In an engine hourmeter, this shaft takes slow rotation from a worm wheel near its foot and passes it to a counter wheel near its top, one tooth a turn. Levels are in mm above the top face of the lower bearing.

- Lower bearing: 2.5 bore, from 0 down to -6.9.
- Worm wheel: 3.0 bore, from 0.1 to 4.6; its lower face takes the thrust.
- Upper bearing: 2.5 bore in a plate from 34.6 to 36.6.
- Counter wheel: 27 straight teeth, module 0.6, tip radius 8.7; its axis crosses at right angles, 11.5 from the shaft's axis, at level 30.6.
- Nothing else comes within 4.2 of the shaft's axis.
- Speed 9 rpm, greased once; it must not be driven backwards by the counter.
- 3,000 a year.

One tooth a turn means a single-start worm. With a wheel pitch radius of 8.1 mm, the 11.5 mm centre distance leaves a worm of 6.8 mm pitch diameter, 8 mm outside. Its lead angle is only 5 degrees, so the counter can't drive it.

I cut the shaft from 8 mm bright bar in free-cutting steel, 11SMnPb30, and leave the long middle at bar size. Only the ends are turned. The bar can't stay full up to the worm: 3 mm below the wheel's centre the wheel's teeth come within 3.3 mm of the axis, and the bar's radius is 4. So it drops to 5 mm for 3 mm below the worm, which also gives the thread tool its run-out.

The wheel is pressed onto a 3.03 mm seat against the bar's shoulder. The journals are 2.46 mm, and the upper shoulder stops 0.2 mm short of the plate.

CAD program (FreeCAD, mm):

```python
"""Upright shaft. Z = 0 is the bottom of the lower bearing, 6.9 mm below its top face."""

import FreeCAD as App
import Part
from FreeCAD import Vector
from math import pi, radians, tan

press = 0.03
run = 0.04
end_play = 0.1
edge = 0.2
module = 0.6
worm_d, worm_l, groove_root, core_d = 6.8, 6, 0.5, 5
wheel_w = 3
wheel_reach = 3
wheel_bore = 3
cross_z = 10
upright_z = 3.5
upright_d = 2.5
lead = pi * module
worm_od = worm_d + 2 * module
drum_z = 37.5
bridge_z = 41.5
bridge_t = 2
lever_z = bridge_z + bridge_t
upright_steps = [upright_z, (upright_d - run, cross_z - wheel_reach), (wheel_bore + press, cross_z + wheel_w / 2),
                 (worm_od, drum_z - worm_l), (core_d, drum_z - worm_l / 2), (worm_od, drum_z + worm_l / 2),
                 (core_d, bridge_z - 2 * end_play), (upright_d - run, lever_z + edge)]


def contour(steps, first=edge, last=edge):
    """The (radius, level) corners of a turned piece, with a chamfer at each end."""
    z, points = steps[0], []
    for d, to in steps[1:]:
        points += [(d / 2, z), (d / 2, to)]
        z = to
    (r0, z0), (r1, z1) = points[0], points[-1]
    return [(r0 - first, z0), (r0, z0 + first), *points[1:-1], (r1, z1 - last), (r1 - last, z1)]


def profile(points):
    """Closed wire through (radius, level) points in the XZ plane."""
    return Part.makePolygon([Vector(r, 0, z) for r, z in [*points, points[0]]])


middle = drum_z
turns = 4

root, depth = worm_d / 2 - 1.25 * module, 2.35 * module
mouth = groove_root / 2 + depth * tan(radians(20))
path = Part.Wire(Part.makeLongHelix(lead, turns * lead, root, 0).Edges)
section = profile([(root, -groove_root / 2), (root + depth, -mouth), (root + depth, mouth), (root, groove_root / 2)])
groove = path.makePipeShell([section], True, True)
groove.translate(Vector(0, 0, middle - turns / 2 * lead))

outline = profile([(0, upright_z), *contour(upright_steps), (0, lever_z + edge)])
shaft = Part.Face(outline).revolve(Vector(0, 0, 0), Vector(0, 0, 1), 360)
shaft.rotate(Vector(0, 0, 0), Vector(0, 0, 1), 45)
shaft = shaft.cut(groove)

result = shaft
Part.show(result)
```
